On a robot's deck, behind its camera head, this panel carries the red emergency stop button and should make it stand out. It lies on a white metal rim of 188 × 90 mm with 8 mm corners; from the rim's centre (x to the left, y rearward), the rim has a 36 mm hole at (70, −20) for the button's body and its 29 mm ring nut, and M4 screws pass at (±45, ±35) into a metal plate below. The button is a standard 22 mm type, with a collar of 25 mm that rests on the panel. Allow 250 N for a hard slap, outdoors in sun and rain, on 100 robots a year.

A slap on the button must end in metal, and the panel has only to bridge the rim's 36 mm hole. The button's collar presses on a circle of 25 mm, which leaves a step of 5.5 mm to the rim. There 250 N gives about 18 N mm per millimetre of edge, and 45 MPa in a 1.52 mm sheet. That is thin enough to cut cheaply and far from yielding.

So the panel is flat 5052-H32, laser-cut, tumbled to take off the sharp edges, and painted yellow, the background that ISO 13850 asks for behind a red emergency stop button. Black would not do, as red looks dark against it.

It measures 184 × 86 mm with 6 mm corners, so an even 2 mm of white rim shows all round. The button's hole is 22.3 mm, at (70, −20). Four 4.5 mm holes pass the M4 screws, which clamp panel and rim to the plate below.

The part in CadQuery (millimetres):

```python
"""Rear panel."""

import cadquery as cq

CLEAR = {3: 3.4, 4: 4.5, 5: 5.5, 6: 6.6, 8: 9.0}
BUTTON_HOLE = 22.3
PANEL_Y = 398
PANEL_L = 184
PANEL_W = 86
PANEL_T = 1.52
PANEL_SCREWS = (90, 70)
STOP = (70, 378)


result = (
    cq.Workplane("XY")
    .box(PANEL_L, PANEL_W, PANEL_T, centered=(True, True, False))
    .edges("|Z")
    .fillet(6)
    .faces(">Z")
    .workplane(origin=(0, 0, PANEL_T))
    .pushPoints([(STOP[0], STOP[1] - PANEL_Y)])
    .hole(BUTTON_HOLE)
    .faces(">Z")
    .workplane(origin=(0, 0, PANEL_T))
    .rect(*PANEL_SCREWS, forConstruction=True)
    .vertices()
    .hole(CLEAR[4])
)
```
